A bent steel plate hangs from the lathe's top beam and holds the standing end of a drag chain. By itself it is too springy, and I want it stiffened.

Take the beam's lower front edge as zero. The plate is 4 mm thick and screwed under the beam with two M8 screws, 30 mm behind the beam's front face. Its upper face runs level to 274 mm in front of the edge, then slopes down at 45° to its tip, 701 mm in front and 427 mm below. The upper stretch is 144 mm wide.

The chain and its lines pull down with about 40 N, an estimate, 659 mm in front of the edge and, seen from the front, 195 mm to the left of the strip's middle. The plate's underside is taken up by cables and pipes. Above it you have 70 mm before the enclosure's sheet. There is coolant mist. One per machine, 40 machines a year.

With lines underneath, the stiffener has to stand on top of the plate. It is a flat rib on edge, laser-cut from 4 mm S235, welded along the middle of the 144 mm strip and powder-coated with it.

The rib is cut in one piece round the knee, where two straight ribs would leave a joint at the bend. It is 50 mm high, which stays within the 70 mm available. Alone it has a second moment of area of 4 × 50³ / 12 = 41,700 mm⁴, against 770 mm⁴ for the strip: more than 50 times as stiff.

At the beam the load gives 40 N × 0.66 m = 26 N m, or about 16 MPa in the rib alone. From the rib's end to the screws, 31 mm, the plate carries it by itself, since the load pulls it away from the beam's underside. At the screws that is 40 N × 0.689 m = 27.6 N m on the 126 mm of plate beside the holes, or about 82 MPa, which mild steel bears easily.

This bare stretch still lets the chain's end sag by about 3.5 mm. The chain also pulls to one side and twists the strip with 40 N × 0.195 m = 7.8 N m. A flat rib does little against that, and it adds about 2.5 mm. In all the chain's end sags by about 6 mm, against about 32 mm without the rib.

It ends 1 mm short of the beam's front face, so the plate can still seat flat under the beam. At the tip it stops 28 mm early. The upper corners have a 10 mm radius.

CAD program (build123d, mm):

```python
"""Hanger rib, in the machine's coordinates: x along the beam, y to the rear, z up. The beam's lower front edge is at y = 330, z = 2298."""

from typing import NamedTuple
from build123d import *

AXIS_HEIGHT, SLANT_ANGLE = 1420, 45
SHEET = 2
PLATE = 3
SUB_HOOD = [(-168, -282), (-168, 110), (-110, 168), (110, 168), (168, 110), (168, -282)]
ROOF_Z = 2420
TUBE = 60
BEAM_Y = 330
BEAM_HEIGHT = 120
LOW_TRAY_Z = 1609
TRAY_LANE_Y = 1168
SUB_LOOM_X = 1375
ORIGIN = Location()
SLANT = Pos(0, 0, AXIS_HEIGHT) * Rot(SLANT_ANGLE, 0, 0)
LEVEL = SLANT.inverse()
PX = (1, 0, 0)
NX = (-1, 0, 0)
PY = (0, 1, 0)
PZ = (0, 0, 1)
CUT = Mode.SUBTRACT


def frame(origin, z, x=None):
    return Plane(origin, x_dir=x or (PY if abs(z[0]) > 0.99 else Vector(PX) - Vector(z) * z[0]), z_dir=z).location


def point(at, *place):
    return [round(v, 4) for v in (at * Pos(*place or (0, 0, 0))).position]


def dz(mm):
    return 0, 0, mm


def upright(u, w):
    return tuple((SLANT * Pos(0, u, w)).position)[1:]


def about(middle, half):
    return middle - half, middle + half


class Chain(NamedTuple):
    """A drag chain about the centre of its bend: x toward the bend, z from the run that lies in the trough to the free run."""
    at: Location
    lying: float
    free: float
    closed: bool = False
    end_side: int = 1
    width: float = 135
    height: float = 52
    wall: float = 7
    radius: float = 175

    @property
    def floor(self):
        return -self.radius - self.height / 2

    @property
    def end_seat(self):
        return self.radius + self.end_side * (self.height / 2 + CHAIN_END[1])

    @property
    def end(self):
        """The name and place of the plate at its free end."""
        return f"{'Wide' if self.width > 100 else 'Narrow'} chain end", frame((-self.free, 0, self.end_seat), dz(self.end_side), PX)

    def bolts(self, free):
        """The two bolts that come with each end."""
        run, z, way = (self.free, self.end_seat, -self.end_side) if free else (self.lying, self.floor, 1)
        return Screws(6, 8, 0, grid([CHAIN_END[0] / 2 - run], about(0, self.width / 4), [z], (0, 0, way)))


CHAIN_END = (40, 4)  # length and thickness of a chain's end plate
CHAINS = {
    "Z1": Chain(Pos(1290, TRAY_LANE_Y, LOW_TRAY_Z + 201), 290, 410, end_side=-1),
    "Z2": Chain(SLANT * frame((1495, -455, -255), PY, PX), 230, 430, closed=True),
    "B": Chain(SLANT * frame((930, 112, SUB_HOOD[2][1] + PLATE + 201), PZ, NX), 465, 270, closed=True),
    "Unloader": Chain(Pos(1770, -634, 1761), 680, 50, width=60, height=22, wall=4, radius=100),
}
PITCH = {4: 0.7, 5: 0.8, 6: 1, 8: 1.25, 10: 1.5, 12: 1.75, 16: 2}
CLEARANCE = {4: 4.5, 5: 5.5, 6: 6.6, 8: 9, 10: 11, 12: 13.5, 16: 17.5}
LONG_PATTERN, WIDE_CLEARANCE = 800, {5: 6.8, 6: 7.8, 10: 12.5, 12: 14.5}  # holes far apart in a panel take up the scatter of the frame behind it
COUNTERBORE = {4: 8, 5: 10, 6: 11, 8: 15, 10: 18, 12: 20, 16: 26}


class Screws(NamedTuple):
    """A pattern of screws: each place is under a head, with z out of the work; grip is what they pass before their thread."""
    d: int
    length: int
    grip: float
    places: list
    sunk: float = 0
    head: str = "Cap"

    def at(self, *frames):
        return self._replace(places=[f * p for f in frames for p in self.places])

    @property
    def clearance(self):
        long = self.grip <= 2 * PLATE and max((place.position - self.places[0].position).length for place in self.places) > LONG_PATTERN
        return (WIDE_CLEARANCE if long else CLEARANCE)[self.d]

    @property
    def name(self):
        return f"{self.head} screw M{self.d}x{self.length}"


def grid(xs, ys, zs, way=PZ):
    return [frame((x, y, z), way) for x in xs for y in ys for z in zs]


def section_plane(axis, span):
    """The plane at the start of a span. Its coordinates are (y, z) across X, (x, z) across Y and (x, y) across Z."""
    return {"X": Plane.YZ.offset(min(span)), "Y": Plane.XZ.offset(-max(span)), "Z": Plane.XY.offset(min(span))}[axis]


def pull(sketch, axis, span, mode=Mode.ADD, at=ORIGIN):
    """Extrudes a sketch over a span of an axis."""
    plane = Plane(at * section_plane(axis, span).location)
    extrude(plane * sketch, abs(span[1] - span[0]), dir=plane.z_dir, mode=mode)


def outline(corners, radius=0):
    """A polygon with rounded corners; a corner's third value is its own radius."""
    with BuildSketch() as section:
        Polygon(*[c[:2] for c in corners], align=None)
        radii = [c[2] if len(c) > 2 else radius for c in corners]
        for r in sorted(set(radii) - {0}):
            fillet([section.vertices().sort_by_distance((*c[:2], 0))[0] for c, own in zip(corners, radii) if own == r], r)
    return section.sketch


def prism(corners, axis, span, mode=Mode.ADD, radius=0, at=ORIGIN):
    pull(outline(corners, radius), axis, span, mode, at)


def turned(profile, mode=Mode.ADD, at=ORIGIN):
    """Revolves (diameter, z) corners about z."""
    with BuildPart(mode=Mode.PRIVATE) as body:
        revolve(Plane.XZ * outline([(d / 2, *rest) for d, *rest in profile]), Axis.Z)
    add([place * body.part for place in (at if isinstance(at, (list, tuple)) else [at])], mode=mode)


def stepped(start, *steps, mode=Mode.ADD, at=ORIGIN):
    """A shaft or bore from z = start, in steps of (diameter, z at its end)."""
    profile = [(0, start)]
    for d, z in steps:
        profile += [(d, profile[-1][1]), (d, z)]
    turned([*profile, (0, profile[-1][1])], mode, at)


def inset(line, by):
    """The parallel of an open line, to its right."""
    normals = [Vector(b[1] - a[1], a[0] - b[0]).normalized() for a, b in zip(line, line[1:])]
    shifts = [(m + n) * (by / (1 + m.dot(n))) for m, n in zip([normals[0], *normals], [*normals, normals[-1]])]
    return [(p[0] + s.X, p[1] + s.Y) for p, s in zip(line, shifts)]


def drill(*patterns, mode=CUT):
    """Clearance holes, counterbored where the heads are sunk."""
    for s in patterns:
        stepped(-s.grip, (s.clearance, 0), *([(COUNTERBORE[s.d], s.sunk)] if s.sunk else []), mode=mode, at=s.places)


def tap(*patterns, mode=CUT):
    """Tapped holes: the thread runs two pitches past the screw, and the drill two more."""
    for s in patterns:
        core, end = s.d - PITCH[s.d], -s.length - 2 * PITCH[s.d]
        floor = end - 2 * PITCH[s.d]
        turned([(0, 1 - s.grip), (s.d, 1 - s.grip), (s.d, end), (core, end), (core, floor), (0, floor - 0.3 * core)], mode, s.places)


def flat(corners, axis, span, *drilled, radius=0, tapped=()):
    with BuildPart() as piece:
        prism(corners, axis, span, radius=radius)
        drill(*drilled)
        tap(*tapped)
    return piece.part


def hanger_line():
    """The upper face of the B chain's hanger, as (y, z)."""
    _, u, w = point(LEVEL * CHAINS["B"].at, 0, 0, CHAINS["B"].end_seat + 4)
    tip, top = upright(u - 55, w), ROOF_Z - SHEET - BEAM_HEIGHT
    return [tip, (tip[0] + top - tip[1], top), (BEAM_Y + TUBE - 5, top)]


tip, knee, _ = hanger_line()
line = [(tip[0] + 20, tip[1] + 20), knee, (BEAM_Y - 1, knee[1])]

result = flat([*line, *[(*corner, 10) for corner in inset(line, -50)[::-1]]], "X", about(SUB_LOOM_X, 2))
```
